- Front cover of a small stabilised camera head on a drone; 500 a year.
- It closes a metal housing whose front rim is 50 mm wide and 45 mm high, with 3.5 mm corners. Datum: the centre of that rim; right and up are the aircraft's.
- Sealant bonds the cover to the rim. The camera itself is screwed to the housing.
- Four optics pass through it:
  - zoom lens, 17 mm across, 11 mm left, 8.5 mm up
  - wide lens, 10 mm, 13 mm right, 7.5 mm up
  - thermal camera, 11 mm, 12 mm left, 13.5 mm down
  - rangefinder, 13 mm, 8 mm right, 13 mm down
- Both lenses reach 7 mm ahead of the rim, the other two 1 mm.
- A germanium window, 20 x 13 x 1 mm, goes in front of the thermal camera, centred on it.
- The lenses need shelter from knocks and side light. Rain must stay out. The motors that turn the head are weak, so mass counts.

The cover holds the germanium window and keeps water out, but carries almost no load, so light PA12 is enough. Sintering builds the raised barrels and stepped front without a tool, which suits 500 a year. Paint seals the surface.

The base is a 2 mm plate with the housing's outline. Over the upper part a brow adds 3.5 mm, and from it a barrel rises another 3.5 mm round each lens. The barrels end 9 mm ahead of the rim, 2 mm beyond the glass, so a knock meets plastic first. They cut off only light that comes almost straight from the side, over 83° from the zoom lens's axis; at 45° they shade just 1.7 mm of its 17 mm. So the need for shelter from side light is missed, and the barrels must be longer. To shade all the glass from 70° off the axis, say, straight barrels must end 6.3 mm beyond the zoom lens (17.3 / tan 70°) and 3.8 mm beyond the wide one (10.3 / tan 70°), not 2 mm. Before the length is set, the camera's maker must give both angles of view, as a barrel must not cut into the picture.

All four holes are 0.6 mm wider than their optics. That takes up the scatter of a sintered part, and sealant fills the gap and bonds the camera.

The germanium window lies in a pocket 0.8 mm deep with 0.2 mm of play a side. The hole behind it is 11.6 mm, which leaves a ledge all round for the sealant.

The model, in CadQuery:

```python
"""Head face.

The origin lies on the axis about which the head pitches; the centre of the housing's rim is at (-13, -1.5, -1.5).
-x points ahead, y to the right and z up.
"""

import cadquery as cq

WALL = 2.0
HEAD_Y, HEAD_SPLIT, HEAD_CORNER, THERMAL_WINDOW = (-26.5, 23.5), -13, 3.5, (20, 13)
BROW, BARREL_L = 3.5, 3.5
HEAD_Z = (-24, 21)
HEAD_LENSES = [(-12.5, 7, 17), (11.5, 6, 10)]  # y, z and diameter of the zoom and wide cameras
HEAD_WINDOWS = [(-13.5, -15, 11), (6.5, -14.5, 13)]  # the thermal camera and the rangefinder
LENS_PLAY = 0.6  # across each of the face's four holes; the sealant that bonds the camera fills it


def station(x, y=0, z=0):
    """Sketch coordinates are y and z, from the given point."""
    return cq.Workplane("YZ", origin=(x, y, z))


front, top = HEAD_SPLIT - WALL, HEAD_Z[1]

face = (
    station(front, sum(HEAD_Y) / 2, sum(HEAD_Z) / 2)
    .rect(HEAD_Y[1] - HEAD_Y[0], HEAD_Z[1] - HEAD_Z[0])
    .extrude(WALL)
    .edges("|X")
    .fillet(HEAD_CORNER)
)

brow = (
    cq.Sketch()
    .polygon([
        (HEAD_Y[0], top),
        (HEAD_Y[0], -7),
        (-1.5, -7),
        (1.5, -4),
        (HEAD_Y[1], -4),
        (HEAD_Y[1], top),
        (HEAD_Y[0], top),
    ])
    .vertices("not (<X or >X)")
    .fillet(1)
    .reset()
    .vertices("<X or >X")
    .fillet(HEAD_CORNER)
    .reset()
)
face = face.union(station(front).placeSketch(brow).extrude(-BROW))

for y, z, d in HEAD_LENSES:
    barrel = station(front - BROW, y, z).circle((d + 5) / 2).extrude(-BARREL_L).faces("<X").edges().chamfer(0.8)
    face = face.union(barrel)

for y, z, d in HEAD_LENSES + HEAD_WINDOWS:
    face = face.cut(station(HEAD_SPLIT, y, z).circle((d + LENS_PLAY) / 2).extrude(-(WALL + BROW + BARREL_L)))

window = (
    station(front, *HEAD_WINDOWS[0][:2])
    .rect(*[v + 0.4 for v in THERMAL_WINDOW])
    .extrude(0.8)
    .edges("|X")
    .fillet(1)
)

result = face.cut(window)
```
